On a track's drive shaft, this part keeps the sprocket 4 mm away from the outer bearing and passes side load between them. The shaft is 20 mm in diameter here. The sprocket's face has a 25 mm bore with a chamfer out to 26 mm, and a keyway that reaches 15.8 mm from the axis. The bearing is a sealed 6004, whose inner ring is about 27 mm across; nothing may touch its seal or outer ring. A skid turn pushes with up to 750 N along the shaft, and everything turns together at 150 rpm. Water and grit get in. A year's build takes 120.

The two neighbours want different diameters. A plain 26 mm ring would suit the bearing, but on the sprocket it would only meet the chamfer and find no face to push on. So the ring is stepped: 34 mm across for the first 3 mm, which covers the keyway and bears on the face outside the chamfer, then 26 mm for the last 1 mm, inside the bearing's inner ring. That step keeps the wide part 1 mm off the seal.

The small end has about 190 mm² of face, so 750 N gives 4 MPa. The bore is 20.1 mm and slides on by hand, with small chamfers at both ends.

I turn it from stainless 304 tube, part it off, face it to length and passivate it. Plain steel would rust onto the shaft.

The model, in FreeCAD:

```python
"""Shaft spacer."""

import FreeCAD as App
import Part
from FreeCAD import Vector

B6004 = (20, 42, 12)
PULLEY_W = 72
OUTER_BEARING = 40


def half_section(*points):
    """The half section of a turned piece: (r, z), or (r, z, c) for a corner with a chamfer of c."""
    out = []
    for before, p, after in zip((points[-1], *points), points, (*points[1:], points[0])):
        here = Vector(p[0], 0, p[1])
        if len(p) > 2:
            for q in (before, after):
                out.append(here + (Vector(q[0], 0, q[1]) - here).normalize() * p[2])
        else:
            out.append(here)
    return Part.Face(Part.makePolygon(out + [out[0]]))


section = half_section(
    (B6004[0] / 2 + 0.05, 0, 0.3),
    (17, 0),
    (17, 3),
    (13, 3),
    (13, OUTER_BEARING - PULLEY_W / 2),
    (B6004[0] / 2 + 0.05, OUTER_BEARING - PULLEY_W / 2, 0.3),
)

result = section.revolve(Vector(0, 0, 0), Vector(0, 0, 1), 360)
Part.show(result)
```
